- Lower half of the guard that keeps students' fingers out of a robot's shoulder chain. The upper half comes off by itself. 150 a year.
- Datum: shoulder axis on the turret wall's inner face. x runs to the motor's axis, 131.6 mm away and 38.5° below level, and y slants downward, square to x.
- Chain: 06B, its middle 17.6 mm from the wall. Its outer edge runs at 42.1 mm radius round the shoulder and 21 mm round the motor.
- The motor shifts up to 3 mm. Its shaft ends 4 mm from the wall.
- A 24 mm hub passes through at the shoulder.
- From x = 22 mm on, a steel sheet closes the other face, 28 mm from the wall. Round the shoulder the turning arm's side closes it, 31 mm from the wall. Round the motor, screw heads stand 2.75 mm up from the sheet and move with it.
- Fixing: screws through the 10 mm wall at (30, 44.5) and (95, 35).
- Under the motor a bracket's level foot lies 27.05 mm from its axis.

It is a thin shell with odd curves and no load but a hand's push, and 150 a year don't justify a mould. I print it in PA12 powder, which chain oil doesn't harm.

The wall is 2 mm, with outer radii of 46 mm and 27 mm. That leaves 1.9 mm round the chain at the shoulder. At the motor there are 4 mm, and 1 mm after its full shift.

The shell's rim lies 27.5 mm from the wall, 0.5 mm short of the steel sheet. Against the arm's side the gap is 3.5 mm, still too narrow for a finger. Over the last 40 mm the rim is cut back another 2.8 mm, so that the motor's screw heads slide under it.

Two posts outside the shell take tapping screws in 2.2 mm pilot holes. They stand 0.5 mm proud, so only they touch the wall. A 31 mm opening clears the hub, and the edge toward the other half is 0.25 mm short.

Above the bracket's foot the full 27 mm radius would leave only 0.05 mm. A print can vary by 0.3 mm, so many cases would foul the foot. The shell therefore has a flat there, straight below the motor's axis and 26.5 mm from it. That leaves 0.55 mm of air and 1.5 mm of wall.

The part in CadQuery (millimetres):

```python
"""Lower chain case."""

import math
import cadquery as cq

TAPPING_PILOT = 2.2
TAKE_UP = 6
CHEEK_Z = 76
HUB_BOSS = 24
CHAIN_PITCH = 9.525
SPROCKET_N = 25
CHAIN_PINION_N = 11
CHAIN_N = 46
SHOULDER_MOTOR_WAY = -141.5  # seen from the shoulder
CHAIN_MOTOR_Z = 43
CASE_R, CASE_WALL, CASE_SHEET, CASE_GAP, CASE_SCREWS = (46, 27), 2, 1, 0.5, [(30, 44.5), (95, 35)]  # the chain case
CASE_RELIEF = (40, 2.8)  # length and depth: the motor's screw heads slide under the case's rim as the chain is tensioned
CASE_FLAT = 26.5  # from the motor's axis straight down to a flat that clears the bracket's foot
BRACKET_T = 4


def polar(r, turn, about=(0, 0)):
    return about[0] + r * math.cos(math.radians(turn)), about[1] + r * math.sin(math.radians(turn))


def solve(error, low, high):
    for _ in range(50):
        middle = (low + high) / 2
        low, high = (middle, high) if error(middle) * error(low) > 0 else (low, middle)
    return low


def chain_length(span):
    """The length, in pitches, of a tight chain round the sprocket and the pinion."""
    r, q = (CHAIN_PITCH / 2 / math.sin(math.pi / n) for n in (SPROCKET_N, CHAIN_PINION_N))
    wrap = math.acos((r - q) / span) / math.pi
    run = math.sqrt(span ** 2 - (r - q) ** 2) / CHAIN_PITCH
    return SPROCKET_N * (1 - wrap) + CHAIN_PINION_N * wrap + 2 * run


def link_outline(r0, r1, length, z):
    turn = math.degrees(math.acos((r0 - r1) / length))
    a, b, c, d = polar(r0, turn), polar(r0, -turn), polar(r1, -turn, (length, 0)), polar(r1, turn, (length, 0))
    return (
        cq.Workplane("XY", origin=(0, 0, z))
        .moveTo(*a)
        .threePointArc((-r0, 0), b)
        .lineTo(*c)
        .threePointArc((length + r1, 0), d)
        .close()
    )


CHAIN_SPAN = solve(lambda span: chain_length(span) - CHAIN_N, 70, 200)
CASE_Z = CHAIN_MOTOR_Z + BRACKET_T

height = CHEEK_Z - CASE_Z - CASE_SHEET - CASE_GAP

bosses = cq.Workplane("XY").pushPoints(CASE_SCREWS).circle(3.5).extrude(-height)
cavity = link_outline(*[r - CASE_WALL for r in CASE_R], CHAIN_SPAN, -CASE_GAP - CASE_WALL).extrude(-height)
hub_hole = (
    cq.Workplane("XY", origin=(0, 0, -CASE_GAP))
    .circle((HUB_BOSS + TAKE_UP + 1) / 2)
    .extrude(-CASE_WALL)
)
relief = (
    cq.Workplane("XY")
    .box(2 * CASE_RELIEF[0], 2 * CASE_R[0], 2 * CASE_RELIEF[1])
    .translate((CHAIN_SPAN + CASE_R[1], 0, -height))
)
# level, over the bracket's foot
flat = (
    cq.Workplane("XY", origin=(CHAIN_SPAN, 0, 0))
    .transformed(rotate=(0, 0, -90 - SHOULDER_MOTOR_WAY))
    .center(CASE_FLAT + CASE_WALL / 2, 0)
    .rect(CASE_WALL, CASE_R[1])
    .extrude(-height)
)
pilots = cq.Workplane("XY").pushPoints(CASE_SCREWS).circle(TAPPING_PILOT / 2).extrude(-height)
other_half = cq.Workplane("XY").box(400, 100, 100).translate((0, 0.25 - 50, 0))

half = (
    link_outline(*CASE_R, CHAIN_SPAN, -CASE_GAP)
    .extrude(-(height - CASE_GAP))
    .union(bosses)
    .cut(cavity)
    .cut(hub_hole)
    .cut(relief)
    .cut(flat)
    .cut(pilots)
    .cut(other_half)
)

result = half
```
